This beam carries one side of a tracked mower on its rollers. Datum: x = 0 at the track's middle, y = 0 at the bogie pivot, z = 0 at the ground.

- End rollers, 130 mm in diameter: axle sets 151.2 mm long, at y = ±385, z = 91, held by an M12 screw at each end and fitted from below.
- Bogie: bushes of 23 mm outside diameter at y = 0, z = 139. Its plates' inner faces lie at x = ±82, and each bush flange is 1.5 mm thick. Its 28 mm spacers, at y = ±117, z = 91, must be stopped after rising 9 mm.
- Legs at y = -345 and 300, and other brackets, stand on a flat top at z = 176.
- A drive bracket takes three M10 bolts at y = 145, 255 and 365, at x = 15 on the left side and x = -15 on the right.
- An M8 screw with a 13 mm head goes up through the top at x = 0, y = -358.

Worst load: 2.8 kN up at the bogie pivot. Wet, stony work. 600 a year.

Axles need a cheek at each side and the brackets need a flat top, so one channel, open downward, does both. I laser cut it from 4 mm S355 and fold it twice. At 160 mm outside, its 152 mm gap takes the axle sets with 0.8 mm to spare, and the bush flanges clear the bogie plates by 0.5 mm.

The sides drop to z = 60 only as ears round the end axles. Between them the edge lies at z = 125, and at z = 114 across the middle, where it stops the spacers after 9 mm.

With legs at -345 and 300, 2.8 kN gives 2.8 x 345 x 300 / 645 = 450 N m. The section through the bush holes has a modulus of about 5,300 mm³: 85 MPa.

The bush holes are cut small and reamed after welding, so that they line up. Bracket holes at both x = 15 and x = -15 let one beam serve either side. A 16 mm hole passes the M8 screw's head.

The model, in CadQuery:

```python
"""Track beam."""

import cadquery as cq

CLEAR = {3: 3.4, 4: 4.5, 5: 5.5, 6: 6.6, 8: 9, 10: 11, 12: 13, 16: 17}  # clearance holes
TRACK_X = 525
BAND_T = 14
TREAD_H = 12
ROLLER_R, ROLLER_Y = 65, 385
ROLLER_Z = BAND_T + TREAD_H + ROLLER_R
AXLE_THREAD = 12
BEAM_W, BEAM_T, BEAM_TOP, BEAM_END = 160, 4, 176, 395
BEAM_SKIRT_Z, BEAM_EAR_Z, BEAM_STOP_Z = 125, 60, 114
BOGIE_Z = 139
BOGIE_ARM = 117
BOGIE_BUSH = (20, 23, 30, 1.5, 11.5)  # bore, outside, flange, its thickness, length
GUIDE_SCREW_Y = -358
FOOT_BOLT_X, FOOT_BOLT_Y = 540, (145, 255, 365)


def block(width, height, radius):
    """A long block along Y with its two top edges rounded."""
    return (
        cq.Workplane("XY")
        .box(width, 4 * BEAM_END, height, centered=(True, True, False))
        .edges("|Y and >Z")
        .fillet(radius)
    )


# the bent sheet
channel = block(BEAM_W, BEAM_TOP, 2 * BEAM_T).cut(block(BEAM_W - 2 * BEAM_T, BEAM_TOP - BEAM_T, BEAM_T))

# half of the side view: y, z, corner radius
half = [(BEAM_END, BEAM_TOP, 0), (BEAM_END, BEAM_TOP - 2 * BEAM_T - 2, 0), (BEAM_END + 48, BEAM_EAR_Z, 22), (ROLLER_Y - 33, BEAM_EAR_Z, 30),
        (ROLLER_Y - 105, BEAM_SKIRT_Z, 30), (BOGIE_ARM + 20, BEAM_SKIRT_Z, 4), (BOGIE_ARM + 11, BEAM_STOP_Z, 4)]
side = (  # the low edge between the ears stops the bogie's spacers
    cq.Workplane("YZ")
    .polyline([(y, z) for y, z, r in half] + [(-y, z) for y, z, r in reversed(half)])
    .close()
    .pushPoints([(s * ROLLER_Y, ROLLER_Z) for s in (1, -1)])
    .circle(CLEAR[AXLE_THREAD] / 2)
    .pushPoints([(0, BOGIE_Z)])
    .circle(BOGIE_BUSH[1] / 2)
    .extrude(BEAM_W, both=True)
)
for y, z, r in half:
    if r:
        for s in (1, -1):
            side = side.edges(cq.selectors.NearestToPointSelector((0, s * y, z))).fillet(r)

beam = (
    channel.intersect(side)
    .faces(">Z")
    .workplane(origin=(0, 0, BEAM_TOP))
    .pushPoints([(s * (FOOT_BOLT_X - TRACK_X), y) for y in FOOT_BOLT_Y for s in (1, -1)])
    .hole(CLEAR[10])  # either side's drive foot
    .pushPoints([(0, GUIDE_SCREW_Y)])
    .hole(16)  # the way in for the tensioner's guide screw
)

result = beam
```
